In a fatigue rig, a piston rod pushes and pulls on a load cell. This part connects the two.

- Rod end: M27 × 2 thread, 36 mm deep.
- Load cell: M27 × 2 right through its 66 mm; another rod takes up 30 mm from the far side.
- Between them, a pair of ramped washers, 14 mm thick, is turned to stretch the joint tight.
- Load: ±20 kN for millions of cycles, 32 kN at stall.
- The rod is hollow. A position sensor's core, on a 4 mm rod with 18 mm of M4 thread, must hang from this part on the axis and move with it. 8 mm of the thread goes into this part; the rest carries a lock nut, which is tightened against its end.
- Ten a year, indoors.

Fatigue in the thread is the danger here. M27 × 2 has a stress area of 496 mm², so stall gives 65 MPa and the cycles ±40 MPa if the joint is loose. Tightened by the washers beyond 32 kN, the thread feels only a small part of that swing. 42CrMo4 holds such a preload easily.

Each side gets 30 mm of thread, a little over one diameter. With 14 mm for the washers the length is 74 mm. It ends 6 mm short of the thread's bottom in the piston rod, and 6 mm from the other rod in the cell, so nothing bottoms before the joint is tight.

It is threaded from end to end, without a collar or neck. The rear end has an M4 hole, 10 mm deep on the axis, for the sensor's core. Bar is turned, threaded and blackened.

The model, in CadQuery:

```python
"""Stud."""

from math import radians, tan
import cadquery as cq

TRAIN_D = 27
TRAIN_IN = 30
SPIRAL_T = 14
LEAD_IN, DRILL_POINT = 0.5, 140

# M4 tapped hole
d, pitch, depth = 4, 0.7, 10
drill_d = round(d - pitch + 0.01, 1)
drill_depth = depth + 3 * pitch

hole = (
    cq.Workplane("XZ")
    .polyline([
        (0, 0),
        (d / 2 + LEAD_IN, 0),
        (d / 2, LEAD_IN),
        (d / 2, depth),
        (drill_d / 2, depth),
        (drill_d / 2, drill_depth),
        (0, drill_depth + drill_d / 2 / tan(radians(DRILL_POINT / 2))),
    ])
    .close()
    .revolve(360, (0, 0), (0, 1))
)

result = (
    cq.Workplane("XY")
    .circle(TRAIN_D / 2)
    .extrude(2 * TRAIN_IN + SPIRAL_T)
    .faces("<Z or >Z")
    .edges()
    .chamfer(1.5)
    .cut(hole)
)
```
